- Pipes whipped cream in ridged rosettes from a hand-held dispenser, and is unscrewed by hand for washing.
- Datum: its inner end, which clamps a flat ring of 12 mm outside and 7.7 mm inside diameter.
- Stem: 7.25 mm pilot over the first 2 mm, an O-ring of 1 mm cord in a 5.6 mm groove to 3.6 mm, then an M7 × 0.75 thread to 10.5 mm. Cream comes out of its 3.6 mm bore.
- Round the inner end: a cap with a 10.3 mm hole, and a lever with an 11 mm slot whose back reaches 9.1 mm.
- Beyond the lever it needs at least 50 mm of reach, and the whole is at most 100 mm long.
- Survives a 50 N sideways knock near its outer end.
- Food contact, commercial dishwasher.
- Yearly need: 50,000.

Rosettes need notches in the outlet, and the hand needs something to hold. Metal injection moulding in 304 forms a bulb and its notches in one shot, and 50,000 a year carries the mould.

Five V-notches, 7 mm wide at the end and 13.5 mm deep, leave five petals. The tube is 15.5 mm across and swells to a 20.5 mm bulb, which gives the fingers a hold for unscrewing. The passage is a straight 12.2 mm core with slight draft, so it pulls out in one piece; the bulb is therefore thick-walled and heavier than a formed tube would be.

A 10 mm spigot passes the cap and the lever's slot. The tube starts at 9.8 mm, just above the lever's back. Inside, a 7.3 mm socket, 4 mm deep, takes the pilot and the O-ring, with a chamfer to lead the ring in. The M7 thread follows, and a short funnel opens into the passage. The whole is 73 mm long.

The part in CadQuery (millimetres):

```python
"""Nozzle."""

import math
import cadquery as cq

nozzle_s = 56
tip_s = 119.3
ring_s = 45
ring_t = 1.2
stem_thread = 7
spigot_d, socket_d, socket_l, tapped_l, funnel_z = 10, 7.3, 4, 11, 12.5
nozzle_bore, nozzle_draft = 12.2, 0.4  # moulded round a straight core, where a tube former would leave the bulb hollow
tube_d, bulb_d, bulb_s, bulb_r, bulb_blend = 15.5, 20.5, 103.5, 35, 10
petals = 5
notch_w = 7
notch_l = 14.5
notch_r = 0.3
nozzle_base_s = ring_s + ring_t
nozzle_l = tip_s - nozzle_base_s


def polar(centre, radius, angle):
    return (centre[0] + radius * math.cos(angle), centre[1] + radius * math.sin(angle))


crest_z = bulb_s - nozzle_base_s

shoulder, tube_r = nozzle_s - nozzle_base_s, (tube_d - nozzle_draft) / 2
neck = (tube_d / 2, crest_z - math.sqrt(bulb_r**2 - (bulb_r - (bulb_d - tube_d) / 2) ** 2))
tip = (bulb_d / 2 - bulb_r + math.sqrt(bulb_r**2 - (tip_s - bulb_s) ** 2), nozzle_l)

# the blend touches the drafted tube wall and the bulb's arc
bulb_c = (bulb_d / 2 - bulb_r, crest_z)
wall_a = math.atan2(tube_r - neck[0], neck[1] - shoulder - 0.6)  # direction of the wall's outward normal
wall_d = (neck[0] - bulb_c[0]) * math.cos(wall_a) + (neck[1] - bulb_c[1]) * math.sin(wall_a)
bulb_a = wall_a - math.acos((wall_d + bulb_blend) / (bulb_r + bulb_blend))
blend_c = polar(bulb_c, bulb_r + bulb_blend, bulb_a)

nozzle = (
    cq.Workplane("XZ")
    .polyline([
        tip, (nozzle_bore / 2, nozzle_l), ((nozzle_bore - nozzle_draft) / 2, funnel_z), (stem_thread / 2, tapped_l), (stem_thread / 2, socket_l),
        (socket_d / 2, socket_l), (socket_d / 2, 0.6), (socket_d / 2 + 0.2, 0), (spigot_d / 2 - 0.3, 0), (spigot_d / 2 - 0.05, 0.3),
        (spigot_d / 2, shoulder), (tube_r - 0.6, shoulder), (tube_r, shoulder + 0.6), polar(blend_c, -bulb_blend, wall_a),
    ])
    .threePointArc(polar(blend_c, -bulb_blend, (wall_a + bulb_a) / 2), polar(bulb_c, bulb_r, bulb_a))
    .threePointArc((bulb_d / 2, crest_z), tip)
    .close()
    .revolve(360, (0, 0), (0, 1))
)

notch = (
    cq.Workplane("YZ")
    .polyline([(0, nozzle_l - notch_l), (notch_w / 2, nozzle_l), (-notch_w / 2, nozzle_l)])
    .close()
    .extrude(bulb_d)
    .edges("<Z")
    .fillet(notch_r)
)
for k in range(petals):
    nozzle = nozzle.cut(notch.rotate((0, 0, 0), (0, 0, 1), (k + 0.5) * 360 / petals))

result = nozzle
```
